- Carries flux between a coil's outer shell and the core tube in its middle, and closes the coil's end.
- The core tube is 23 mm across, and the coil must slide along it by hand.
- The shell's seat is 41 mm across and 4 mm deep, down to a shoulder. The washer must fill that depth and stay in without other fixings.
- The shell has 8 µm of zinc, also in the seat. The air is damp.
- The armature in the circuit has 237 mm² of steel.
- One of them bears 1 kN from a nut, toward the shoulder.
- Two in each valve: 40,000 a year.

A flat ring at 40,000 a year is a stamping, here in mild steel for the flux.

The flux is densest at the bore. With a thickness of 4 mm and a bore of 23.2 mm the section is π x 23.2 x 4 = 291 mm², more than the armature's 237 mm². The bore leaves only 0.1 mm all round the tube, since every bit of air there costs pull, yet the coil still slides.

The rim is ground to 41.03 mm, because a stamped edge is too rough for a press fit. That is 0.03 mm tight, and 8 µm of zinc on each piece makes it about 0.06 mm. Each side of the rim has a lead-in, 0.2 mm deep over 0.6 mm, so the ring starts straight and either face can go first. The nut's force runs into the shoulder and not into the fit.

The part in build123d (millimetres):

```python
"""End washer."""

from build123d import *

YOKE_D = 41
YOKE_TIGHT = 0.03
YOKE_BORE = 23.2
YOKE_T = 4
YOKE_EDGE, YOKE_LEAD = 0.2, 0.6  # lead-in of the washers' press fits


def section(*points):
    """Half section of a round piece about z, from (diameter, z) corners."""
    with BuildSketch(Plane.XZ) as half:
        Polygon(*[(d / 2, z) for d, z in points], align=None)
    return half.sketch


rim = YOKE_D + YOKE_TIGHT
with BuildPart() as washer:
    revolve(section((YOKE_BORE, 0), (rim - 2 * YOKE_EDGE, 0), (rim, YOKE_LEAD), (rim, YOKE_T - YOKE_LEAD),
                    (rim - 2 * YOKE_EDGE, YOKE_T), (YOKE_BORE, YOKE_T)), Axis.Z)

result = washer.part
```
